A motor driver's housing on an indoor robot is a channel 148 mm long with 94 mm between its top and foot, open at the front and at both ends, and it needs a lid; ten a year. Measured from the middle of the front, with x running to the left as one faces it, the lid rests on four M3 spacers at x = -57 and 67, 37 mm up and down, whose ends are 25.6 mm in front of the channel's back plate. Connectors fill the end at x = 74 and the other end is to be closed as well; a screwdriver must reach five terminal screws in a row at x = 67.2, from 4.9 to 27.5 mm above the middle. The board stands upright and warms the air inside.

Front and far end can be one piece with a single bend, so I laser cut it from 1 mm 5052-H32 and fold it once. It carries no load but its own weight, and the channel protects its edges.

It is 93 mm high, which leaves 0.5 mm at top and foot, and it drops in without rubbing. The bent leg reaches 24 mm in behind the face and stops 1.6 mm short of the back plate, so the lid sits on its spacers and not on the leg.

Nine upright slots, each 56 x 4 mm, let cool air in low and warm air out high; 4 mm keeps fingers out. A separate slot 5 mm wide runs along the five terminal screws, so leads can be changed with the lid on.

Four 3.4 mm holes take the M3 screws. It is anodised black.

CAD program (FreeCAD, mm):

```python
"""Driver cover. Closes the channel's open side and its far end; the terminals fill the other end. z = 0 is its inner face; seen from the front, x runs left and y runs down."""

import math

import FreeCAD as App
import Part
from FreeCAD import Vector

CLEARANCE = {3: 3.4, 4: 4.5, 5: 5.5, 6: 6.6}  # ISO 273 medium
DRIVER_L = 148
DRIVER_H = 98
CHANNEL_T = 2
COVER_SHEET_T = 1
BEND_R = 2
BOARD_L = 140
BOARD_X = 3
BOARD_HOLES = [(BOARD_X + x, y) for x in (-60, 64) for y in (-37, 37)]
DRIVER_COVER_H, DRIVER_COVER_LEG = DRIVER_H - 2 * CHANNEL_T - 1, 25
VENTS, VENT_PITCH, VENT_L, VENT_W = 9, 11, 56, 4
TERMINAL_PITCH = 5.08
SUPPLY_Y = -25
PHASE_Y = -10
TERMINAL_X, ACCESS_W = BOARD_X + BOARD_L / 2 - 5.8, 5


def slot_along_y(x, first, last, width):
    """A slot through the sheet, its end arcs centred at y = first and y = last."""
    r = width / 2
    a, b = Vector(x + r, first, 0), Vector(x + r, last, 0)
    c, d = Vector(x - r, last, 0), Vector(x - r, first, 0)
    wire = Part.Wire([
        Part.LineSegment(a, b).toShape(),
        Part.Arc(b, Vector(x, last + r, 0), c).toShape(),
        Part.LineSegment(c, d).toShape(),
        Part.Arc(d, Vector(x, first - r, 0), a).toShape(),
    ])
    return Part.Face(wire).extrude(Vector(0, 0, COVER_SHEET_T))


def terminal_access():
    """The slot through which a screwdriver reaches the supply and motor terminals."""
    first, last = SUPPLY_Y - TERMINAL_PITCH / 2, PHASE_Y + TERMINAL_PITCH
    return slot_along_y(TERMINAL_X, first, last, ACCESS_W)


def profile_point(x, z):
    return Vector(x, -DRIVER_COVER_H / 2, z)


left, right = -DRIVER_L / 2, DRIVER_L / 2
bottom = COVER_SHEET_T - DRIVER_COVER_LEG
outer_r = BEND_R + COVER_SHEET_T
bend_x, bend_z = left + outer_r, -BEND_R
diagonal = math.sqrt(0.5)

outer_leg = profile_point(left, bend_z)
outer_mid = profile_point(bend_x - outer_r * diagonal, bend_z + outer_r * diagonal)
outer_top = profile_point(bend_x, COVER_SHEET_T)
inner_top = profile_point(bend_x, 0)
inner_mid = profile_point(bend_x - BEND_R * diagonal, bend_z + BEND_R * diagonal)
inner_leg = profile_point(left + COVER_SHEET_T, bend_z)

profile = Part.Wire([
    Part.makePolygon([profile_point(left, bottom), outer_leg]).Edges[0],
    Part.Arc(outer_leg, outer_mid, outer_top).toShape(),
    Part.LineSegment(outer_top, profile_point(right, COVER_SHEET_T)).toShape(),
    Part.LineSegment(profile_point(right, COVER_SHEET_T), profile_point(right, 0)).toShape(),
    Part.LineSegment(profile_point(right, 0), inner_top).toShape(),
    Part.Arc(inner_top, inner_mid, inner_leg).toShape(),
    Part.LineSegment(inner_leg, profile_point(left + COVER_SHEET_T, bottom)).toShape(),
    Part.LineSegment(profile_point(left + COVER_SHEET_T, bottom), profile_point(left, bottom)).toShape(),
])
cover = Part.Face(profile).extrude(Vector(0, DRIVER_COVER_H, 0))

openings = [Part.makeCylinder(CLEARANCE[3] / 2, COVER_SHEET_T, Vector(x, y, 0)) for x, y in BOARD_HOLES]
vent_y = (VENT_L - VENT_W) / 2
for i in range(VENTS):
    openings.append(slot_along_y((i - (VENTS - 1) / 2) * VENT_PITCH, -vent_y, vent_y, VENT_W))
openings.append(terminal_access())

result = cover.cut(Part.makeCompound(openings))
Part.show(result)
```
